- A horizontal belt slide runs across the front of a robot's portal. This part keeps dust and glue drips off its rails and belt.
- Datum: the front faces of the two columns, and the slide's centreline.
- The columns are 660 mm apart inside and 720 mm outside. Each has two M3 threads, 352 mm from the middle of the span and 25 mm above and below the centreline.
- The moving saddle passes behind, its top 2 mm behind the datum. Its two risers reach round the cover, 88 mm apart, to a carriage plate 5 mm in front of the datum.
- The saddle must run the full stroke without touching.
- No load but its own weight and wiping. Indoor air.
- 300 a year.

The saddle wraps round this cover, so it can be held only at its ends and must be slim. A long strip of one section suits extrusion. It is 6063-T6, sawn to 716 mm, with four countersunk M3 holes drilled in a jig.

It lies directly on the column faces, which leaves 2 mm to the saddle behind. At 3.5 mm thick it leaves 1.5 mm to the carriage plate in front. The width of 86 mm leaves 1 mm to each riser. The long edges are bevelled down to 1.6 mm.

The strip hangs on edge, so its own weight does not bow it toward the saddle. A push does: with I about 286 mm⁴ over 660 mm, 48EI/L³ gives 3.3 N/mm, so as little as 7 N at the middle can close the 2 mm gap. It keeps dirt out but is no guard to lean on.

The model, in build123d:

```python
"""X cover. x runs along the slide and y across it, from its centreline; z points to the front, with the column faces at z = 33."""

from build123d import *

CLEAR = {3: 3.4, 4: 4.5, 5: 5.5, 6: 6.6, 8: 9}  # ISO 273 medium
SUNK_HEAD = {3: (6.72, 2), 4: (8.96, 2.5), 5: (11.2, 3)}  # ISO 10642: head, key
COVER_W, COVER_FLAT, COVER_T, COVER_UNDER, X_COVER_L = 86, 71, 3.5, 33, 716
X_COVER_SCREWS = (704, 50)
DOWN = (0, 0, -1)
RIGHT = (1, 0, 0)
CUT, STANDING = Mode.SUBTRACT, (Align.CENTER, Align.CENTER, Align.MIN)


def about(size, middle=0):
    return middle - size / 2, middle + size / 2


def corners(along, across, x=0, y=0):
    return [(a, b) for a in about(along, x) for b in about(across, y)]


def facing(point, way):
    """A place at the point whose z axis points that way."""
    return Location(Plane(point, x_dir=RIGHT if abs(Vector(way).X) < 0.01 else None, z_dir=way))


def prism(section, plane, span, mode=Mode.ADD):
    extrude(plane.offset(span[0]) * section, span[1] - span[0], dir=plane.z_dir, mode=mode)


def outline(points):
    """A sketch through the points; a third number rounds that corner."""
    if sum(a[0] * b[1] - a[1] * b[0] for a, b in zip(points, points[1:] + points[:1])) < 0:
        points = points[::-1]
    with BuildSketch(mode=Mode.PRIVATE) as sketch:
        Polygon(*[p[:2] for p in points], align=None)
        for x, y, radius in [p for p in points if len(p) == 3]:
            fillet(sketch.vertices().sort_by_distance((x, y, 0))[0], radius)
    return sketch.sketch


def mirrored(half):
    return outline(half + [(-x, *rest) for x, *rest in half[::-1]])


def holes(points, way, d, depth):
    with Locations(*[facing(p, way) for p in points]):
        Cylinder(d / 2, depth, align=STANDING, mode=CUT)


def countersinks(points, way, d, depth):
    holes(points, way, CLEAR[d], depth)
    with Locations(*[facing(p, way) for p in points]):
        Cone(SUNK_HEAD[d][0] / 2, d / 2, (SUNK_HEAD[d][0] - d) / 2, align=STANDING, mode=CUT)


def at_z(z, points):
    return [(x, y, z) for x, y in points]


def cover_section():
    return mirrored([(COVER_W / 2, COVER_UNDER, 0.4), (COVER_W / 2, COVER_UNDER + 1.6, 0.4), (COVER_FLAT / 2, COVER_UNDER + COVER_T)])


with BuildPart() as cover:
    prism(cover_section(), Plane.YZ, about(X_COVER_L))
    countersinks(at_z(COVER_UNDER + COVER_T, corners(*X_COVER_SCREWS)), DOWN, 3, COVER_T)

result = cover.part
```
